A robot's controller hangs under its base plate in an open sheet-metal case. This part closes the case from below. Datum: x across the case, y toward its front, depth down from the plate.

- Case: 110 mm wide, from y = −132 to 90. Its walls end at a depth of 57.4 mm, and at 72.4 mm behind y = −90, where a large supply plug needs a taller wall. Its four upright corners are open, with gaps 3.5 mm wide.
- M3 standoffs: at (±45, 82), ending at 57.6 mm; at (±45, −102), ending at 72.6 mm.
- A 12 mm panel push button goes at (0, 12), below a free space for its barrel.
- Boards inside give off heat. No fan; the air moves by itself.
- IP20: no finger may get in.
- Must come off with a hex key from below, and have no sharp edges.
- 100 a year.

The case has two depths, so the lid has to step down by 15 mm. I cut it from one 1.5 mm sheet of 5052, which bends well, and fold the step with two bends of 1.5 mm inside radius. A flat lid with a separate box for the bay would add a seam and more screws. For 100 a year, laser and press brake need no tooling of their own.

The step stands at y = −89.5, half a millimetre from the case's own step, so the two don't foul. The lid rests on the four standoffs, 0.2 mm clear of the walls, and four M3 screws hold it.

For the heat there are two rows of nine slots, 3 × 40 mm, with about 2,100 mm² of opening. They lie at the bottom, so they only let cool air in. The warm air leaves through the case's open corners, about 900 mm² in all, and these limit the flow, so the boards' temperature must be measured at full load on the first robot. At 3 mm wide they keep fingers out. The button's 12.3 mm hole sits between the rows, where the sheet is whole. The edges are brushed before powder coating.

The model, in CadQuery:

```python
"""Controller lid. x and y as in the brief; z runs down from the lid's upper face, which lies 57.6 mm below the plate."""

import cadquery as cq

CLEAR = {2.5: 2.9, 3: 3.4, 4: 4.5, 5: 5.5, 6: 6.6, 8: 9}
CASE_L = 110
CASE_FRONT = 90
CASE_REAR = -132
CASE_T = 1.5
CASE_W, CASE_MID = CASE_FRONT - CASE_REAR, (CASE_FRONT + CASE_REAR) / 2
POWER_POSTS = [(-45, 82), (45, 82), (-45, -12), (45, -12), (-45, 33), (24, 17)]
CONTROL_POSTS = [(x, y) for y in (-102, -63, -24) for x in (-45, 45)]
LID_POSTS = POWER_POSTS[:2]
BAY_POSTS = CONTROL_POSTS[:2]
BAY_AT, BAY_DROP, RISER_GAP = -90, 15, 0.5
LID_SLOT, LID_SLOT_PITCH, LID_SLOTS, LID_ROWS = (3, 40), 7, 9, 100
BUTTON_M = 12
BUTTON_AT = (0, 12)
CASE_BEND = 2 * CASE_T  # outside radius
RISER_AT = BAY_AT + RISER_GAP


def lid_outline(longer=0.0):
    """The lid seen from below, or with its bay end so much longer its flat blank."""
    return (
        cq.Sketch()
        .push([(0, CASE_MID - longer / 2)])
        .rect(CASE_L, CASE_W + longer)
        .reset()
        .vertices()
        .fillet(CASE_BEND)
        .reset()
        .push(LID_POSTS + [(x, y - longer) for x, y in BAY_POSTS])
        .circle(CLEAR[3] / 2, mode="s")
        .reset()
        .push([BUTTON_AT])
        .circle(BUTTON_M / 2 + 0.15, mode="s")
        .reset()
        .rarray(LID_SLOT_PITCH, LID_ROWS, LID_SLOTS, 2)
        .slot(LID_SLOT[1] - LID_SLOT[0], LID_SLOT[0], angle=90, mode="s")
        .reset()
    )


outside = [(RISER_AT, 0), (RISER_AT + CASE_T, BAY_DROP + CASE_T)]
inside = [(RISER_AT + CASE_T, CASE_T), (RISER_AT, BAY_DROP)]

step = cq.Sketch().polygon([
    outside[0], (CASE_FRONT, 0), (CASE_FRONT, CASE_T), inside[0],
    outside[1], (CASE_REAR, BAY_DROP + CASE_T), (CASE_REAR, BAY_DROP), inside[1],
    outside[0],
])
for corners, radius in ((outside, CASE_BEND), (inside, CASE_BEND - CASE_T)):
    first, second = [cq.selectors.NearestToPointSelector((y, z, 0)) for y, z in corners]
    step = step.reset().vertices(first + second).fillet(radius).reset()

lid = (
    cq.Workplane("YZ")
    .placeSketch(step)
    .extrude(CASE_L / 2, both=True)
    .intersect(cq.Workplane("XY").placeSketch(lid_outline()).extrude(2 * BAY_DROP))
)

result = lid
```
